On the roof of a delivery robot's cabinet, a small worm gearmotor turns a cross shaft that moves a door. The shaft runs in bearings of its own and passes through the gearbox's hollow output. This part only has to hold the gearbox still.

Datum: the roof's top face, the gearbox's mounting face and the shaft's axis.
- Shaft: 8 mm, axis 23 mm above the roof.
- Gearbox: four M3 threads, 6 mm deep, 9 mm above and below the axis, at 9 mm to one side of it and 24 mm to the other.
- Roof: two M3 threads, 16 mm from the mounting face on the side away from the gearbox, at the same 9 and 24 mm.
- Torque 0.8 N m, in both directions; motor 250 g.
- The part must not load the shaft's bearings.
- Two to a robot, 4,000 a year.

A torque of 0.8 N m over the two roof screws, 33 mm apart, gives only about 24 N at each. An angle of 2 mm galvanised sheet, laser-cut and bent once, takes that without ribs.

The upright face is 45 mm wide and 37 mm high, and covers all four gearbox screws. The foot turns away from the gearbox, so its two screws can be driven from above with the motor fitted. M3 × 6 screws go 4 mm into the gearbox, within its thread depth.

The shaft already has two bearings, and a third guide would fight them. The shaft's hole is therefore 13 mm, which leaves 2.5 mm all round the 8 mm shaft. All screw holes are 3.4 mm, so the gearbox can settle on the shaft before the screws are tightened. The zinc on the sheet is finish enough inside the cabinet.

CAD program (CadQuery, mm):

```python
"""Motor bracket. The gearbox sits on its face at x = 0; z = 0 is the roof."""

import cadquery as cq

ROOF_Z, ROOF_T = 895, 2
PULLEY_TEETH = 24
BELT_PITCH = 5
BELT_L = 1420
IDLER_Z = 270
SHAFT_Z = IDLER_Z + (BELT_L - PULLEY_TEETH * BELT_PITCH) / 2
GEARBOX_X = 88
GEARBOX_HOLES = [(u, v) for u in (9, -24) for v in (-9, 9)]
MOTOR_FOOT = [(GEARBOX_X - 16, u) for u in (9, -24)]
MOTOR_BRACKET_T = 2
CLEAR = {3: 3.4, 4: 4.5, 5: 5.5, 6: 6.6, 8: 9}  # ISO 273, medium

SHAFT_RISE = SHAFT_Z - ROOF_Z - ROOF_T
TOP = SHAFT_RISE + 14
BEND = 2 * MOTOR_BRACKET_T  # the inside radius is one thickness

# Section of the bent sheet
bracket = (
    cq.Workplane("XZ", origin=(0, 15, 0))
    .moveTo(-24, 0)
    .lineTo(-BEND, 0)
    .tangentArcPoint((0, BEND), relative=False)
    .lineTo(0, TOP)
    .lineTo(-MOTOR_BRACKET_T, TOP)
    .lineTo(-MOTOR_BRACKET_T, BEND)
    .tangentArcPoint((-BEND, MOTOR_BRACKET_T), relative=False)
    .lineTo(-24, MOTOR_BRACKET_T)
    .close()
    .extrude(45)
)

# Gearbox screws and shaft
bracket = (
    bracket.copyWorkplane(cq.Workplane("YZ"))
    .pushPoints([(u, SHAFT_RISE + v) for u, v in GEARBOX_HOLES])
    .hole(CLEAR[3])
)
bracket = (
    bracket.copyWorkplane(cq.Workplane("YZ"))
    .pushPoints([(0, SHAFT_RISE)])
    .hole(13)
)

# Foot screws
bracket = (
    bracket.copyWorkplane(cq.Workplane("XY", origin=(0, 0, MOTOR_BRACKET_T)))
    .pushPoints([(x - GEARBOX_X, y) for x, y in MOTOR_FOOT])
    .hole(CLEAR[3])
)

result = bracket
```
